- Job: lower half of a drone's slide-in battery case.
- Datum: middle of the case's front lower edge; x across, y aft, z up.
- Lid: ABS, rim 27.8 x 61 mm at z 6.7, top at z 12.5. The rim is notched for the connector, 12.3 mm wide at the middle of the front, and for the USB socket, 7.9 mm wide at y 10.7 on the +x side. The case stays shut for good.
- Cell: 25 x 42.5 x 8 mm, at the rear.
- Charger board: 0.8 mm thick, underside at z 6, from y 1.3 to 15.8. Holes of 1.6 mm at (-10.2, 8.1) and (0, 13.6). A USB socket at (10.6, 10.7) and a connector near (0, 3) get pushed.
- Hull: the case slides forward on two rails at x ±9, 1.05 mm wide, tops at z -0.1, until it meets stops at y 0. Between the rails 1.7 mm is free below the datum.
- Hull window at y 50: 28.2 mm wide, 12.8 mm high above the rails. An upside-down case must not enter.
- 200,000 a year.

The tray must guide the case, refuse it upside down and hold the cell and board. I mould it in ABS as an open box with 0.95 mm walls and 0.6° of draft. The runners, the cell's rib and the board's pins have 0.6° too, because straight sides would scrape along the mould as the tray is pushed out. They narrow towards their free ends, by less than 0.03 mm a side.

Two runners under the floor, 1.4 mm deep, pass between the rails with 0.2 mm at each side. They make the case 13.9 mm high. Turned over, it has nowhere to put them and does not pass the 12.8 mm window. Their noses taper so that they find the gap.

A low rib keeps the cell off the board and leaves it 43.5 mm of length. The board rests on two posts whose 1.4 mm pins enter its holes, and on two more supports beneath the USB socket and the connector, where pushing would bend it.

The case is never opened, so I weld it ultrasonically. A ridge 0.5 mm wide and 0.3 mm high on the rim melts into the lid, and is left out where the sockets open.

The model, in build123d:

```python
"""Battery tray. The brief's datum is at (0, -9.5, 16) here."""

import math
from build123d import *

SIDES = (1, -1)
WALL, SMALL_WALL = 1.05, 0.95
RIB_DRAFT = 0.6
FAR = 80  # reach of a cutting tool
BOARD_T = 0.8
PACK_HALF = 13.9
PACK_FRONT = -9.5
PACK_BACK = 51.5
PACK_LOW = 16
PACK_SEAM = 22.7
PACK_TOP = 28.5
PACK_PLAY = 0.2
WELD_RIDGE = 0.5, 0.3  # width and height of the ridge on the tray's rim, which melts into the lid
CELL, CELL_Y, CELL_PLAY = (25, 42.5, 8), 28.75, 0.5  # size 802540, with its protection board folded on the front end
RAIL_X = 9
RUNNER_H, RUNNER_END, RUNNER_NOSE = 1.4, 42, 4  # two runners under the pack go between the rails, and keep it out if it is upside down
CHARGER_Z = 22
CHARGER_PINS = [(-10.2, -1.4), (0, 4.1)]
USB, USB_AT = (7.5, 5.6, 2.6), (10.6, 1.2)  # micro USB B socket: width, depth, height
RECEPTACLE_W = 12
RECEPTACLE_TAILS_Y = -4.4


def outline(points, inset=0.0):
    """A closed wire through corners (x, y[, radius]), anticlockwise, moved inward by inset."""
    corners = []
    for before, here, after in zip(points[-1:] + points[:-1], points, points[1:] + points[:1]):
        at = Vector(*here[:2])
        into, out = (at - Vector(*before[:2])).normalized(), (Vector(*after[:2]) - at).normalized()
        turn = math.atan2(into.cross(out).Z, into.dot(out))
        mitre = Vector(-into.Y - out.Y, into.X + out.X) / (1 + into.dot(out))
        at += mitre * inset
        radius = max(here[2] - math.copysign(1, turn) * inset, 0.2) if len(here) > 2 and here[2] else 0
        reach, bulge = radius * math.tan(abs(turn) / 2), math.copysign(radius / math.cos(turn / 2) - radius, turn)
        corners.append((at - into * reach, at + mitre.normalized() * bulge, at + out * reach, radius))
    edges = []
    for (start, middle, end, radius), following in zip(corners, corners[1:] + corners[:1]):
        if radius:
            edges.append(Edge.make_three_point_arc(start, middle, end))
        edges.append(Edge.make_line(end, following[0]))
    return Wire(edges)


def on_side(side, points):
    return points if side > 0 else [(-corner[0], *corner[1:]) for corner in points[::-1]]


def rect(x0, x1, y0, y1, radius=0):
    (x0, x1), (y0, y1) = sorted((x0, x1)), sorted((y0, y1))
    return [(x0, y0, radius), (x1, y0, radius), (x1, y1, radius), (x0, y1, radius)]


def around(at, length, width, radius=0):
    return rect(at[0] - length / 2, at[0] + length / 2, at[1] - width / 2, at[1] + width / 2, radius)


def slope(angle):
    return math.tan(math.radians(angle))


def across_x(x):
    """Sketch plane with y and z as its axes."""
    return Plane((x, 0, 0), x_dir=(0, 1, 0), z_dir=(1, 0, 0))


def prism(points, start, end, draft=0.0, plane=Plane.XY, inset=0.0):
    """The outline drawn from start to end along the plane's normal, narrowing by draft."""
    first = plane.offset(start) * outline(points, inset)
    if not draft:
        return Solid.extrude(Face(first), plane.z_dir * (end - start))
    return Solid.make_loft([first, plane.offset(end) * outline(points, inset + abs(end - start) * slope(draft))], ruled=True)


def post(d, start, end, at=(0, 0), draft=0.0, plane=Plane.XY):
    """A round post or hole, d across at start, narrowing by draft towards end."""
    base = Plane(plane.from_local_coords((*at, start)), x_dir=plane.x_dir, z_dir=plane.z_dir * math.copysign(1, end - start))
    length = abs(end - start)
    return Solid.make_cone(d / 2, d / 2 - length * slope(draft), length, base) if draft else Solid.make_cylinder(d / 2, length, base)


ALONG_X = across_x(0)


def pack_plan():
    return [(-PACK_HALF, PACK_FRONT, 1.6), (PACK_HALF, PACK_FRONT, 1.6), (PACK_HALF, PACK_BACK, 2.5), (-PACK_HALF, PACK_BACK, 2.5)]


def pack_openings():
    """Notches in the lid for the connector and the charging socket."""
    return [prism(around((0, PACK_FRONT), RECEPTACLE_W + 0.3, 2.2), PACK_SEAM - 0.1, PACK_TOP - SMALL_WALL),
            prism(around((PACK_HALF, USB_AT[1]), 2.2, USB[0] + 0.4), PACK_SEAM - 0.1, CHARGER_Z + BOARD_T + USB[2] + 0.2)]


def runner(side):
    """Its nose is tapered from the side and from below."""
    outer, front, low = RAIL_X - WALL / 2 - PACK_PLAY, PACK_FRONT + 0.3, PACK_LOW - RUNNER_H
    plan = [(outer - SMALL_WALL - 0.8, front), (outer - 0.8, front), (outer, front + RUNNER_NOSE), (outer, RUNNER_END), (outer - SMALL_WALL, RUNNER_END), (outer - SMALL_WALL, front + RUNNER_NOSE)]
    side_view = [(front - 1, PACK_LOW - 0.5), (front + RUNNER_NOSE / 2, low), (FAR, low), (FAR, PACK_LOW + 0.1), (front - 1, PACK_LOW + 0.1)]
    return prism(on_side(side, plan), PACK_LOW + 0.2, low - 1, RIB_DRAFT) & prism(side_view, -FAR, FAR, plane=ALONG_X)


def weld_ridge():
    (width, height), middle = WELD_RIDGE, SMALL_WALL / 2
    outer, inner = (prism(pack_plan(), PACK_SEAM, PACK_SEAM + height, way * 30, inset=middle - way * width / 2) for way in SIDES)
    return outer - inner - pack_openings()


floor = PACK_LOW + SMALL_WALL
with BuildPart() as tray:
    add(prism(pack_plan(), PACK_SEAM, PACK_LOW, RIB_DRAFT))
    add(prism(pack_plan(), PACK_SEAM, floor, RIB_DRAFT, inset=SMALL_WALL), mode=Mode.SUBTRACT)
    for at in CHARGER_PINS:
        add([post(2.6, CHARGER_Z, floor - 0.1, at, -RIB_DRAFT), post(1.4, CHARGER_Z, CHARGER_Z + BOARD_T + 0.5, at, RIB_DRAFT)])
    add([post(1.8, CHARGER_Z, floor - 0.1, at, -RIB_DRAFT) for at in (USB_AT, (0, RECEPTACLE_TAILS_Y - 2.5))])
    add(prism(around((0, CELL_Y - CELL[1] / 2 - CELL_PLAY - SMALL_WALL / 2), CELL[0] / 2, SMALL_WALL), floor - 0.1, floor + 2.5, RIB_DRAFT))  # keeps the cell off the board
    add([runner(side) for side in SIDES])
    add(weld_ridge())

result = tray.part
```
